Two of these set the roll gap in a hand-cranked mill by pushing down on the upper bearing blocks. Use the top of the frame's window as zero.

The bridge above is tapped M16 × 1.5 from 0 to 33.5. The block's flat top lies 55 below zero with the rolls shut. The screw itself must stop the opening when the block has risen to 50 below. The block is steel; along the rolls, its top reaches 10 mm to one side of the screw's axis and at least 10.5 mm to the other.

Above the bridge, the screw carries a gear: 12 mm bore, 19 mm long, key 4 × 4 × 16, underside at 37 with the rolls shut. On the gear lies a 1 mm dial, and a cap with an M8 thread 13.2 mm deep clamps both.

Each screw takes up to 54 kN in compression, and is turned only by hand between passes. It is put in from the window. 3,000 a year.

Since the screw enters from below, everything under the thread may be wider than it. A 24 mm foot spreads 54 kN over the block at about 140 MPa. A 21 mm collar, its top 50 mm above the foot's end, meets the window's top exactly when the block has risen to its limit.

The weakest section is the 13.7 mm thread relief above the collar: 54 kN / 147 mm² = 366 MPa. That calls for quenched and tempered 42CrMo4, which yields above 650. The screw is turned from bar and blackened.

The thread is 39 mm long, so at least 30 mm stays engaged at full opening. It ends in a shoulder for the gear.

The 12 mm seat is 19.8 mm long, 0.2 mm less than gear and dial together, so the cap clamps them and not the shaft. An M8 stud with a 6 mm relief takes the cap.

The model, in CadQuery:

```python
"""Pressure screw. M16 x 1.5; its foot presses on the block, and its collar stops the opening against the top of the window. z = 0 is the shoulder under its gear."""

import cadquery as cq

ROLL_D = 60
GAP, GAP_MAX = 1, 5
LOWER_Z = 61
UPPER_Z = LOWER_Z + ROLL_D + GAP
SLIP = 0.02
CLAMP = 0.2  # gear and dial together stand this far past their seat, so that the cap bears on the dial
EDGE = 0.5
TOP_SEAT_D = 12
KEYS = {28: (8, 7, 4, 3.3), 25: (8, 7, 4, 3.3), 22: (6, 6, 3.5, 2.8), 12: (4, 4, 2.5, 1.8)}  # DIN 6885 by seat: width, height, depths in shaft and hub
TOP_KEY_L = 16
WINDOW_W = 62
WINDOW_TOP = 207
SCREW_D, SCREW_FOOT_D, SCREW_FOOT_L = 16, 24, 15
COLLAR_D, COLLAR_L, SCREW_RELIEF_D, SCREW_RELIEF_L = 21, 5, 13.7, 3
GEAR_Z = 252
GEAR_T = 12
HUB_Z = 245
GEAR_TOP = GEAR_Z + GEAR_T
SCREW_GEAR_L = GEAR_TOP - HUB_Z
SCREW_L = HUB_Z - UPPER_Z - WINDOW_W / 2
SCREW_THREAD_L = HUB_Z + GAP_MAX - GAP - WINDOW_TOP - SCREW_RELIEF_L
COLLAR_TOP = -SCREW_THREAD_L - SCREW_RELIEF_L
STUD_D, STUD_RELIEF_D, STUD_RELIEF_L, STUD_L = 8, 6, 2.5, 11.5
DIAL_T = 1
TOP_SEAT_L = SCREW_GEAR_L + DIAL_T - CLAMP
TOP_KEY_END = SCREW_GEAR_L - CLAMP


def stepped(start, *steps, edge=EDGE):
    """A shaft along Z; each step is a diameter and where it ends. Outside corners are chamfered."""
    diameters = [0, *(d for d, _ in steps), 0]
    points = [(0, start)]
    for i, (d, end) in enumerate(steps):
        r, below, above = d / 2, diameters[i], diameters[i + 2]
        points += [(r - edge, start), (r, start + edge)] if below < d else [(r, start)]
        points += [(r, end - edge), (r - edge, end)] if above < d else [(r, end)]
        start = end
    points.append((0, start))
    return cq.Workplane("YZ").polyline(points).close().revolve(360, (0, 0, 0), (0, 1, 0))


def keyseat(seat_d, length, end):
    """The slot in a shaft; its round ends lie beyond the key, which so bears on its whole length."""
    width, height, sunk, _ = KEYS[seat_d]
    return (
        cq.Workplane("YZ", origin=(seat_d / 2 - sunk, 0, end - length / 2))
        .slot2D(length + width, width, 90)
        .extrude(height)
    )


def tube(outer, bore, length, start):
    return cq.Workplane("XY", origin=(0, 0, start)).circle(outer / 2).circle(bore / 2).extrude(length)


foot_top, collar_under = SCREW_FOOT_L - SCREW_L, COLLAR_TOP - COLLAR_L
screw = (
    stepped(-SCREW_L, (SCREW_FOOT_D, collar_under - 2), (COLLAR_D, COLLAR_TOP), (SCREW_RELIEF_D, -SCREW_THREAD_L), (SCREW_D, 0),
            (TOP_SEAT_D - SLIP, TOP_SEAT_L), (STUD_RELIEF_D, TOP_SEAT_L + STUD_RELIEF_L), (STUD_D, TOP_SEAT_L + STUD_L), edge=0.8)
    .cut(tube(2 * SCREW_D, SCREW_D, collar_under - foot_top, foot_top))
    .cut(keyseat(TOP_SEAT_D, TOP_KEY_L, TOP_KEY_END))
)

result = screw
```
